- Links a robot's elbow to its forearm and holds the drive that rolls the forearm.
- Datum: where the elbow axis (y) and roll axis (x) meet; the forearm points to -x.
- Elbow output: face at y = 96, hub 62 mm, eight M8 threads on a 42 mm circle.
- Roll reducer: face at x = -40, flange 107, pilot 67, ten M5 on 96.
- Roll motor: face at x = 42, 60 mm frame, pilot 50, four M5 on 70.
- Elbow stops: 15 mm buffers at radius 92, centred on y = 93.5, meet this piece toward -x. Their contact faces need 20 mm between them.
- Sheet hood: inner faces at z = ±65, fixed by M4 at x = -33 and x = 7.
- 4 mm zero pin along y at x = 8, z = -78.
- Cable clamp: M6 stud in the round skin at x = -34, halfway between +y and +z.
- Earth: two M4 screws in the face at x = 42, at y = 39, z = ±12.
- Loads: 178 N m about y, 119 N m about x, and 13 kN on one buffer in a crash.
- Factory air, 0 to 45 °C. 300 a year.

Three seats face three ways and the middle must be hollow for a shaft, so this is a sand casting on one core, in A356, milled from six sides.

The barrel along x is 120 mm across, which leaves a rim round the 107 mm flange. Its wall is about 9 mm. The reducer and motor seats are 82 mm apart, which leaves room for a shaft between motor and reducer.

A boss 82 mm wide reaches out to the elbow's output. The M8 screws must go in from inside, so the far side has a window 58 mm across, in line with the boss, through which a key reaches all eight. Under their heads the web is 12 mm thick, spot-faced because the cored surface is rough.

The dog is 20 mm wide at the buffers. It stands on a broad ear that widens toward the boss, with a rib that runs back to the boss too, because the 13 kN acts 92 mm from the axis. A second ear holds the zero hole. Flat pads at z = ±65 take the hood.

CAD program (CadQuery, mm):

```python
"""Drive housing."""

import math
import cadquery as cq

ARM_SIDE = 165
STOCK = 3        # machining allowance on castings
DRAFT = 1.1      # degrees, on castings
PRINT = 25       # length of core prints
LEAD = 0.5       # lead-in chamfer of seats and spigots, and the break of cut edges that a hand meets
PITCH = {3: 0.5, 4: 0.7, 5: 0.8, 6: 1, 8: 1.25, 10: 1.5, 22: 1, 32: 1.5}   # coarse threads, but fine ones at M22 and M32
CLEAR = {3: 3.4, 4: 4.5, 5: 5.5, 6: 6.6, 8: 9, 10: 11}


def polar(r, angle):
    return r * math.cos(math.radians(angle)), r * math.sin(math.radians(angle))


def circle(d, count, start=0):
    return [polar(d / 2, start + 360 * k / count) for k in range(count)]


def grid(w, h):
    return [(w / 2, h / 2), (-w / 2, h / 2), (-w / 2, -h / 2), (w / 2, -h / 2)]


def pair(w):
    return [(-w / 2, 0), (w / 2, 0)]


MOTOR_200 = {"pilot": 50, "bolts": circle(70, 4, 45)}
WAVE_25 = {"flange_d": 107, "flange": 10, "hub_d": 62, "output": 46, "pilot_d": 67,
           "bolts": circle(96, 10, 18), "out_bolts": circle(42, 8, 22.5)}
GAUGE_D = 4
REDUCER_3_Y = -23
FLANGE_SUNK = WAVE_25["flange"] - 0.5
DOG_R = 92
DOG_WIDTH = 20
DOG_Y = 101
ZERO_3_AT = (8, -78)
DRIVE_R, REDUCER_4_X, MOTOR_4_X, DRIVE_BOSS_R, DRIVE_WINDOW, DRIVE_WEB = 60, -40, 42, 41, 58, 12
DRIVE_HUB_Y = ARM_SIDE + REDUCER_3_Y - WAVE_25["output"]
EAR_FACE, EAR_THICK, EAR_ROOT, ZERO_EAR = 84, 11, 72, 18           # ears of the dog and of the zero hole
HOOD_HEIGHT = 134
HOOD_SHEET = 2           # thickness of the hood's sheet
HOOD_PAD = HOOD_HEIGHT / 2 - HOOD_SHEET
HOOD_SCREW_X = -13

HUB_SEAT = cq.Plane((0, DRIVE_HUB_Y + 2, 0), (1, 0, 0), (0, 1, 0))
REDUCER_SEAT = cq.Plane((REDUCER_4_X - FLANGE_SUNK, 0, 0), (0, 1, 0), (-1, 0, 0))
REDUCER_FACE = cq.Plane((REDUCER_4_X, 0, 0), (0, 1, 0), (-1, 0, 0))
MOTOR_SEAT = cq.Plane((MOTOR_4_X, 0, 0), (0, 1, 0), (1, 0, 0))
CLIP_FACE = cq.Plane((-34, *polar(DRIVE_R, 45)), (1, 0, 0), (0, 1, 1))
TOP_FACE = cq.Plane((HOOD_SCREW_X, 0, HOOD_PAD), (1, 0, 0), (0, 0, 1))
BOTTOM_FACE = cq.Plane((HOOD_SCREW_X, 0, -HOOD_PAD), (1, 0, 0), (0, 0, -1))


def spin(points):
    """Revolves (radius, height) about Z."""
    return cq.Workplane("XZ").polyline(points).close().revolve(360, (0, 0, 0), (0, 1, 0)).val()


def tap(plane, points, d, depth):
    """Cutters of blind tapped holes, which end in the drill's point."""
    core, deep = d - PITCH[d], depth + 2 * PITCH[d]
    cutter = spin([(0, 0.5), (d / 2, 0.5), (d / 2, -depth), (core / 2, -depth), (core / 2, -deep),
                   (0, -deep - core / 2 * math.tan(math.radians(20)))])
    return cq.Workplane(plane).pushPoints(points).eachpoint(lambda loc: cutter.moved(loc), True)


def bore(plane, face_d, steps):
    """Cutter that faces an end and cuts its stepped bores; the fits get a lead-in."""
    points, level = [(0, STOCK + 1), (face_d / 2, STOCK + 1), (face_d / 2, 0)], 0
    for d, depth, fit in steps:
        points += [(d / 2 + LEAD, level), (d / 2, level - LEAD)] if fit else [(d / 2, level)]
        level = -depth
        points.append((d / 2, level))
    return cq.Workplane(obj=spin([*points, (0, level)]).moved(plane.location))


def drive_outside():
    front = REDUCER_4_X - FLANGE_SUNK - STOCK
    body = (
        cq.Workplane("YZ", origin=(front, 0, 0))
        .circle(DRIVE_R)
        .extrude(MOTOR_4_X + STOCK - front)
        .faces(">X").edges().fillet(12)
    )
    boss = cq.Workplane("XZ").circle(DRIVE_BOSS_R).extrude(-(DRIVE_HUB_Y + 2 + STOCK))
    tip = -DOG_R - 12
    ear_outline = (
        cq.Workplane("XZ")
        .polyline([(-20, -EAR_ROOT / 2), (-20, EAR_ROOT / 2), (tip - 2, DOG_WIDTH / 2 + 3), (tip - 2, -DOG_WIDTH / 2 - 3)])
        .close()
        .extrude(-DOG_Y)
        .edges("|Y").edges("<X").fillet(6)
    )
    ear = (
        cq.Workplane("XY", origin=(0, EAR_FACE - EAR_THICK / 2, 0))
        .rect(3 * DOG_R, EAR_THICK + 1)
        .extrude(EAR_ROOT, both=True, taper=DRAFT)
        .intersect(ear_outline)
    )
    # the dog, with its rib back to the boss
    dog = (
        cq.Workplane("XY")
        .moveTo(-30, EAR_FACE - 2)
        .lineTo(-30, DOG_Y - 5)
        .lineTo(-60, DOG_Y - 5)
        .lineTo(-75, DOG_Y)
        .lineTo(tip + 2, DOG_Y)
        .tangentArcPoint((tip, DOG_Y - 2), relative=False)
        .lineTo(tip, EAR_FACE - 2)
        .close()
        .extrude(DOG_WIDTH / 2, both=True, taper=DRAFT)
    )
    zero_ear = (
        cq.Workplane("XY", origin=(ZERO_3_AT[0], EAR_FACE - EAR_THICK / 2, 0))
        .placeSketch(cq.Sketch().rect(ZERO_EAR + 3, EAR_THICK + 3).vertices().fillet(4))
        .extrude(ZERO_3_AT[1] - ZERO_EAR / 2, taper=DRAFT)
    )
    hood_pads = (
        cq.Workplane("XY", origin=(HOOD_SCREW_X, 0, 0))
        .rect(54, 34)
        .extrude(HOOD_PAD, both=True)
        .edges("|Z").chamfer(4)
    )
    return body.union(boss).union(ear).union(dog).union(zero_ear).union(hood_pads)


def drive_core():
    web = DRIVE_HUB_Y - DRIVE_WEB - 2
    start = REDUCER_4_X - 15 - PRINT
    mouth = (
        cq.Workplane("YZ", origin=(start, 0, 0))
        .circle(50)
        .extrude(REDUCER_4_X - STOCK - start)
        .faces(">X").edges().fillet(3)
    )
    neck = cq.Workplane("YZ", origin=(start, 0, 0)).circle(30.5).extrude(-start)
    chamber = (
        cq.Workplane("YZ", origin=(-24, 0, 0))
        .circle(51)
        .extrude(49)
        .faces("<X or >X").edges().fillet(6)
    )
    motor_end = cq.Workplane("YZ").circle(22).extrude(MOTOR_4_X + PRINT)
    window = (
        cq.Workplane("XY")
        .polyline([(0, -DRIVE_R - PRINT), (DRIVE_WINDOW / 2, -DRIVE_R - PRINT), (DRIVE_WINDOW / 2, web - 0.4), (0, web + 1)])
        .close()
        .revolve(360, (0, 0, 0), (0, 1, 0))
    )
    return chamber.union(neck).union(mouth).union(motor_end).union(window)


part = drive_outside().cut(drive_core())

part = (
    part
    .cut(bore(HUB_SEAT, 2 * DRIVE_BOSS_R + 4, [(WAVE_25["hub_d"], 2, True)]))
    .cut(bore(REDUCER_SEAT, 2 * DRIVE_R + 2, [(WAVE_25["flange_d"] + 1, FLANGE_SUNK, False), (WAVE_25["pilot_d"], FLANGE_SUNK + 8, True)]))
    .cut(bore(MOTOR_SEAT, 2 * DRIVE_R + 2, [(MOTOR_200["pilot"], 18, True)]))
)

hub_holes = (
    cq.Workplane("XZ", origin=(0, DRIVE_HUB_Y + 0.5, 0))
    .pushPoints(WAVE_25["out_bolts"])
    .circle(CLEAR[8] / 2)
    .extrude(DRIVE_WEB + 3)
)
hub_spots = (
    cq.Workplane("XZ", origin=(0, DRIVE_HUB_Y - DRIVE_WEB, 0))
    .pushPoints(WAVE_25["out_bolts"])
    .circle(14 / 2)
    .extrude(2.5)
)
zero_hole = (
    cq.Workplane("XZ", origin=(ZERO_3_AT[0], EAR_FACE + 0.5, ZERO_3_AT[1]))
    .circle(GAUGE_D / 2)
    .extrude(EAR_THICK + 1)
)

part = (
    part
    .cut(hub_holes)
    .cut(hub_spots)
    .cut(zero_hole)
    .cut(tap(REDUCER_FACE, WAVE_25["bolts"], 5, 10.5))
    .cut(tap(MOTOR_SEAT, MOTOR_200["bolts"], 5, 11.5))
    .cut(tap(CLIP_FACE, [(0, 0)], 6, 9))
    .cut(tap(MOTOR_SEAT, [(39, z) for z, _ in pair(24)], 4, 8.5))
    .cut(tap(TOP_FACE, grid(40, 20), 4, 8))
    .cut(tap(BOTTOM_FACE, pair(40), 4, 8))
)

result = part
```
